At a servomotor's tail, one M16 nut clamps the resolver's rotor and the rear bearing's inner ring in a row. There's a 5 mm gap between those two, and this part fills it and passes the clamping force on. It turns with the shaft at 3,000 rpm.

The shaft is 16.98 in diameter through the gap. Its larger bearing journal stops 1 short of the bearing's rear face. The bearing's inner ring offers a flat from 32 to 39.6 in diameter, and the resolver's rotor one from 18 to 32.4. The seal and outer ring next to the inner ring stand still, as does the housing's bore of 48 around the part. Make 6,000 a year.

This is a plain ring, so it is turned and parted from free-cutting bar, 11SMnPb30, then faced to width. The width matters, because it places the resolver along the shaft.

The two neighbours' flats hardly overlap: the resolver's ends at 32.4 and the bearing's begins at 32. A thin sleeve would miss one of them. The ring is a full disc from 17.1 to 38, so it covers the resolver's whole face and stays inside the 39.6 of the bearing's inner ring. It can't rub on the seal, and it clears the housing's bore by 5 all round.

The bore has 0.12 of play on the shaft and slides on by hand. All edges are broken by 0.3, so no burr holds the faces apart.

The part in build123d (millimetres):

```python
"""Bearing spacer."""

from build123d import *

SHIELD = (183, 188)  # the bearing wall
REAR_BEARING = (30, 62, 16)
SPACER, SPACER_EDGE = (17.1, 38), 0.3  # bore and outside diameter, edge break; through it the resolver's nut clamps the rear bearing
RESOLVER_Z = 204
REAR_BEARING_END = SHIELD[0] + REAR_BEARING[2]
SPACER_L = RESOLVER_Z - REAR_BEARING_END
UP = (Align.CENTER, Align.CENTER, Align.MIN)


def tube(bore, d, length):
    with BuildPart() as part:
        Cylinder(d / 2, length, align=UP)
        Cylinder(bore / 2, length, align=UP, mode=Mode.SUBTRACT)
    return part.part


with BuildPart() as spacer:
    add(tube(*SPACER, SPACER_L))
    chamfer(spacer.edges().filter_by(GeomType.CIRCLE), SPACER_EDGE)

result = spacer.part
```
